A food conveyor's delivery end slides in and out by 400 mm on two rails; this is the one on the operator's side. Sizes run from its front lower corner.

- With the carriage out, the lower polyethylene guide carries it from 496 to 927 mm back, the upper from 601 mm. They are 61.2 mm apart, 0.75 mm less when hot.
- Fully in, the rear end stops against a cross rod.
- Four 16 mm cross rods, tapped M8, butt on the inner face at 155, 395, 635 and 875 mm, 24 mm up.
- Two M6 bolts pass through from a hinge plate outside to a cross bar inside: 21 mm back, 23 and 49 mm up.
- A notched bar, tapped M6, lies on the outer face: 896 and 916 mm back, 19 mm up.
- A 5 mm stainless plate, which carries a belt roller below the rail, is welded to the inner face: 846.5 to 927 mm back, up to 12 mm up.
- Load: 100 N, 734 mm ahead of the guides.
- Washed at up to 80 °C; 30 a year.

The rail is a beam, a slide and a mounting face at once, and flat bar on edge gives all three. Bright stainless 304 bar, 60 x 10 mm, is smooth enough to run on polyethylene as bought. It only needs sawing to 927 mm, drilling and countersinking.

At the guides' front the load makes 100 x 734 = 73,400 N mm. Divided by 10 x 60² / 6 = 6,000 mm³, that is 12 N/mm². Stiffness is the better reason for the height: the rail's bending ahead of the guides lowers the load by about 0.4 mm, and a bar half as high would give eight times that.

The 60 mm height leaves 1.2 mm under the upper guide, and still 0.45 mm when the plastic has swollen in the wash.

The four cross rods are held by M8 screws countersunk flush in the outer face.  The rear end is cut square, as it is the carriage's inner stop.

CAD program (FreeCAD, mm):

```python
"""Near rail. x runs to the rear and z up; the outer face is at y = -5.

The origin is on the underside, in the middle of the thickness, 506 mm behind the front end. Heights in the constants are from the floor.
"""

import FreeCAD as App
import Part
from FreeCAD import Vector

SIDES = (-1, 1)
THREAD = {4: (7, 2.8, 3.2, 4.5, 0.7), 5: (8, 3.5, 4.7, 5.5, 0.8), 6: (10, 4, 5.2, 6.6, 1), 8: (13, 5.3, 6.8, 9, 1.25), 10: (16, 6.4, 8.4, 11, 1.5), 14: (21, 8.8, 12.8, 15, 2)}
CLEAR = {d: row[3] for d, row in THREAD.items()}
SINK = 2.24  # ISO 10642 head, in diameters
ROD_D = 14
BED_RODS = [(828, 1120), (1195, 1120)]
STROKE = 400
SLIDE_T = 10
SLIDE_Z = 1076
SLIDE_H = 60
SLIDE_FRONT = -506
SLIDE_END = BED_RODS[0][0] - ROD_D / 2 - STROKE
CARRIAGE_RODS = [(-351 + 240 * k, 1100) for k in range(4)]
CROSS_BAR_X = -485
CROSS_BAR_Z = 1112
CROSS_BAR_PITCH = 26
HINGE_BOLTS = [(CROSS_BAR_X, CROSS_BAR_Z + way * CROSS_BAR_PITCH / 2) for way in SIDES]
INDEX_BOLTS = [(390, 1095), (410, 1095)]


def outward(side, x, y, z):
    """A place on that side, at y from the middle, whose z axis points away from the belt."""
    return App.Placement(Vector(x, side * y, z), App.Rotation(Vector(1, 0, 0), -side * 90))


side = -1

rail = Part.makeBox(SLIDE_END - SLIDE_FRONT, SLIDE_T, SLIDE_H, Vector(SLIDE_FRONT, -SLIDE_T / 2, 0))

holes = [
    Part.makeCylinder(CLEAR[6] / 2, SLIDE_T, Vector(x, -SLIDE_T / 2, z - SLIDE_Z), Vector(0, 1, 0))
    for x, z in HINGE_BOLTS + (INDEX_BOLTS if side < 0 else [])
]

sink_depth = SINK * 4 - CLEAR[8] / 2  # 90 degree countersink
bore = Part.makeCylinder(CLEAR[8] / 2, SLIDE_T, Vector(0, 0, -SLIDE_T))
sink = Part.makeCone(CLEAR[8] / 2, SINK * 4, sink_depth, Vector(0, 0, -sink_depth))
screw_hole = bore.fuse(sink)
for x, z in CARRIAGE_RODS:
    holes.append(screw_hole.transformed(outward(side, x, SLIDE_T / 2, z - SLIDE_Z).toMatrix()))

result = rail.cut(holes).removeSplitter()
Part.show(result)
```
